This cap closes the foot of a small toy air cylinder for good. The barrel is clear polycarbonate, 15 mm outside and 13 mm in bore, and its mouth opens to 13.5 mm over the last 0.8 mm. Measured from the barrel's end, the piston must be stopped 0.5 mm inside. It lands on a rubber hub 8 mm across, which stands 1.3 mm ahead of its seal's lip and 0.3 mm ahead of the rod's end. The cylinder stands on a headed stud on its axis: head 4 mm, neck 2.9 mm, 3 mm high. Air comes in from the side, at right angles to the way in which the stud slides on, through a conical nipple that tapers from 3.1 to 2.6 mm and is 6 mm long. The joint must hold 4 bar, and a child must not be able to open it. The cap should stay within 15 mm square and be as short as possible. 90,000 a year.

At 4 bar the air pushes on the cap with 0.4 x 133 = 53 N. A clear barrel invites laser welding: the beam passes through it and melts a black cap of the same polycarbonate. The spigot is 1.7 mm high and pressed in by 0.03 mm a side, which gives about 65 mm2 of weld and 0.8 MPa.

The nipple sets the height. Its flared foot is 4.1 mm across, so the cap is 4.5 mm thick. The stud's groove is 3.1 mm deep and leaves 1.4 mm above it. A ridge along the groove, 5 mm wide and 0.5 mm high, thickens that place and also stops the piston. The hub goes into the spigot's 11 mm bore, and at first touch the lip is 1.8 mm inside the barrel, 0.1 mm short of the spigot. But the air squeezes the hub until the rod's end lands too, 0.3 mm further on, and that presses the lip 0.2 mm onto the spigot. The spigot must therefore come down from 1.7 to 1.4 mm: the lip then stays 0.1 mm clear, and about 53 mm2 of weld remain, at 1.0 MPa.

The airway enters through the nipple at 0.7 mm and turns up beside the groove. Pockets on both sides keep the walls at about 1.2 to 1.6 mm. The mould parts through the nipple and pulls along the groove, and slides form faces and airway.

The model, in CadQuery:

```python
"""Base cap. Its foot, where the stud enters, lies on z = 0, and the barrel's end on z = 4.5."""

import math
import cadquery as cq

GRID = 15
HALF = GRID / 2
TIGHT = 3.92  # grooves, and bores that grip; like the stud, it needs tools tuned to 0.03
MOUTH = 3
GROOVE_AT = 2
FLAT_DEEP = 3.1
DRAFT = 0.5
LASER_FIT = 0.03  # a side: the press that holds a clear piece on a black one while a laser welds them through it
CORE_AT = 4.9
CORE_WIDE = 2.8
BORE = 13
BASE_CAP = 4.5
BARREL_MOUTH, BARREL_LEAD, SPIGOT_HIGH, SPIGOT_BORE = 13.5, 0.8, 1.7, 11
PORT_Y = 4.7
PISTON_STOP = 0.5
RIDGE_WIDE = 5
NIPPLE_ROOT, NIPPLE_TIP, NIPPLE_WAY = 3.1, 2.6, 0.7
NIPPLE_LONG = 6
NIPPLE_FOOT = 0.7
SIDES = (-1, 1)  # near, far


def sin(degrees):
    return math.sin(math.radians(degrees))


def groove(length, deep):
    """The room of the kit's groove, along x, over z = 0."""
    r, m = TIGHT / 2, MOUTH / 2
    neck = GROOVE_AT - math.sqrt(r**2 - m**2)
    flat = math.sqrt(r**2 - (deep - GROOVE_AT) ** 2)
    return (
        cq.Workplane("YZ")
        .moveTo(-m, 0)
        .lineTo(m, 0)
        .lineTo(m, neck)
        .threePointArc((r, GROOVE_AT), (flat, deep))
        .lineTo(-flat, deep)
        .threePointArc((-r, GROOVE_AT), (-m, neck))
        .close()
        .extrude(length / 2, both=True)
    )


def nipple():
    """A conical nipple on the cap's near side, without its airway."""
    r = NIPPLE_ROOT / 2
    return (
        cq.Workplane("XY", origin=(0, -HALF, BASE_CAP / 2))
        .polyline([(0, 0.5), (r + 0.5, 0.5), (r + 0.5, 0), (r, -NIPPLE_FOOT), (NIPPLE_TIP / 2, -NIPPLE_LONG), (0, -NIPPLE_LONG)])
        .close()
        .revolve(360, (0, 0), (0, 1))
    )


def cap_spigot():
    """It seats in the barrel's mouth and bore, and is welded all round: 65 mm2 for the 53 N of 4 bar."""
    root, r = BARREL_MOUTH / 2 + LASER_FIT, BORE / 2 + LASER_FIT
    return (
        cq.Workplane("XZ", origin=(0, 0, BASE_CAP))
        .polyline([(SPIGOT_BORE / 2, 0), (root, 0), (r, BARREL_LEAD), (r, SPIGOT_HIGH - 0.1), (r - 0.1, SPIGOT_HIGH), (SPIGOT_BORE / 2 + 0.05, SPIGOT_HIGH)])
        .close()
        .revolve(360, (0, 0), (0, 1))
    )


def cap_block(high):
    """A cap's square body on z = 0; its sides on y have draft from x = 0."""
    edge = HALF * (1 - sin(DRAFT))
    return (
        cq.Workplane("XY")
        .polyline([(-HALF, -edge), (0, -HALF), (HALF, -edge), (HALF, edge), (0, HALF), (-HALF, edge)])
        .close()
        .extrude(high)
    )


# the ridge over the groove stops the piston
ridge = (
    cq.Workplane("XY", origin=(0, 0, BASE_CAP))
    .circle(SPIGOT_BORE / 2 + 0.3)
    .extrude(PISTON_STOP)
    .intersect(cq.Workplane("XY").box(GRID, RIDGE_WIDE, 4 * BASE_CAP))
)

# cored out beside groove and port
core_high = BASE_CAP - 1.6
far_core = cq.Workplane("XY").center(0, CORE_AT).rect(GRID - 2.6, CORE_WIDE).extrude(core_high, taper=DRAFT)
near_cores = (
    cq.Workplane("XY")
    .pushPoints([(s * 4.1, -CORE_AT) for s in SIDES])
    .rect(4.2, CORE_WIDE)
    .extrude(core_high, taper=DRAFT)
)

airway = cq.Workplane("XZ", origin=(0, -PORT_Y, BASE_CAP / 2)).circle(NIPPLE_WAY / 2).extrude(GRID)
port = cq.Workplane("XY", origin=(0, -PORT_Y, BASE_CAP / 2 - 0.8)).circle(0.7).extrude(BASE_CAP)

result = (
    cap_block(BASE_CAP)
    .union(cap_spigot())
    .union(ridge)
    .cut(groove(GRID, FLAT_DEEP))
    .cut(far_core)
    .cut(near_cores)
    .union(nipple())
    .cut(airway)
    .cut(port)
)
```
